Three phase leads leave a motor housing through a window with machined edges; this piece keeps them off the metal.
- Window: a slot 15 x 7.4 mm with round ends, in a wall 4 mm thick at its middle and 4.3 mm where the outer leads pass.
- Leads: 2 mm thick, side by side at 4 mm pitch. Their crimped pins, 3.4 mm across, are already on, and the piece is threaded over them.
- Outside the wall, a gasket's edge lies 4.6 mm from the window's middle, along the slot's short side.
- It must stay in place by itself under vibration, at up to 110 °C.
- 10,000 a year.

It has to squeeze into a slot, grip it and survive 110 °C, so it is moulded in FKM. The body is 0.3 mm larger than the window each way and holds by its own squeeze; a small chamfer at its foot starts it into the slot.

The wall is moulded 0.95 mm thick round an opening of 13.4 x 5.8 mm, which the squeeze in the window narrows to about 13.1 x 5.5 mm. Three leads at 4 mm pitch take 10 mm of that, and a 3.4 mm pin passes easily. The body is 4.5 mm deep, so it covers the inner edge of the wall wherever a lead can lie.

A lip, 0.8 mm high, stands 0.65 mm out from the body and reaches 0.8 mm past the window's edge; it stops the piece from falling through. The lip reaches 4.5 mm from the middle, just inside the gasket's edge.

CAD program (CadQuery, mm):

```python
"""Lead grommet. Lines the housing's window, so that the phase leads touch no metal edge."""

import cadquery as cq

WINDOW = (15, 7.4)  # way for the phase leads
GROMMET_WALL = 0.8  # from the window's edge, inward to the opening and outward to the lip's rim; also the lip's height
GROMMET_DEPTH = 4.5
GROMMET_FIT = 0.3

grown = lambda by: (WINDOW[0] + by, WINDOW[1] + by)
lip = cq.Workplane("XY").slot2D(*grown(2 * GROMMET_WALL)).extrude(GROMMET_WALL)
sleeve = (
    cq.Workplane("XY")
    .slot2D(*grown(GROMMET_FIT))
    .extrude(-GROMMET_DEPTH)
    .faces("<Z")
    .edges()
    .chamfer(GROMMET_FIT)
)
opening = cq.Workplane("XY").slot2D(*grown(-2 * GROMMET_WALL)).extrude(GROMMET_DEPTH, both=True)
grommet = lip.union(sleeve).cut(opening)

result = grommet
```
